- Joins a plastic blade disc to the shaft of a mower's cutter motor.
- Datum: the shaft's step from 8 to 6 mm, z = 0, shaft pointing down.
- Shaft below the step: 6 mm with a flat 2.5 mm from the axis; an M5 thread starts at z = −10.2, for a nut and a 10 mm washer.
- Disc: bears upward at z = −10.5, centred on a 30 mm round, held through its 2.5 mm thickness by three M4 × 8 screws on a 21 mm circle.
- A fixed guard has a 16 mm hole round the shaft; outside it, its underside lies at z = −0.5, with screw heads down to −2.9.
- 3,200 rpm; 0.1 N m driving, about 0.7 N m at the first instant of braking.
- Wet grass.
- 20,000 pieces a year.

Braking sets the size. At 0.7 N m the shaft's flat presses with about 37 N/mm² on average over 10.2 mm of length, and more at its edge. That is too much to leave to plastic that must not work loose, so the hub is metal.

Bore, flat and stepped outside all run along one axis, so the hub can be pressed from stainless powder and sintered at this volume with little machining. Only the three M4 holes are drilled and tapped afterwards.

The flange is 30 mm across and 6 thick, in which each M4 screw engages 5.5 mm of thread. A 14 mm boss reaches up into the guard's hole, to the shaft's step. The hub is 10.5 long and the shaft's thread starts at 10.2, so the nut clamps the hub and not the shaft. The corners of the flat are rounded by 0.3 mm.

CAD program (CadQuery, mm):

```python
"""Cutter hub. The shaft's step, the brief's z = 0, lies at z = 39 (HUB_TOP) here."""

import math
import cadquery as cq

HUB_Z = 28.5
HUB_T = 6
HUB_TOP = 39
HUB_PCD = 21
HUB_D = (30, 14)
SPINDLE_D = 6
SPINDLE_FLAT = 2.5


def rod(d, z0, z1):
    """A round of diameter d from z0 to z1."""
    return cq.Workplane("XY", origin=(0, 0, z0)).circle(d / 2).extrude(z1 - z0)


def flatted(d, flat, z0, z1):
    """A round with one flat, toward +x."""
    y = math.sqrt((d / 2) ** 2 - flat**2)
    return (
        cq.Workplane("XY", origin=(0, 0, z0))
        .moveTo(flat, y)
        .threePointArc((-d / 2, 0), (flat, -y))
        .close()
        .extrude(z1 - z0)
    )


bore = flatted(SPINDLE_D + 0.05, SPINDLE_FLAT + 0.03, HUB_Z, HUB_TOP).edges("|Z").fillet(0.3)
holes = (
    cq.Workplane("XY", origin=(0, 0, HUB_Z))
    .polarArray(HUB_PCD / 2, 90, 360, 3)
    .circle(4 / 2)
    .extrude(HUB_T)
)

hub = (
    rod(HUB_D[0], HUB_Z, HUB_Z + HUB_T)
    .union(rod(HUB_D[1], HUB_Z, HUB_TOP))
    .cut(bore)
    .cut(holes)
)

result = hub
```
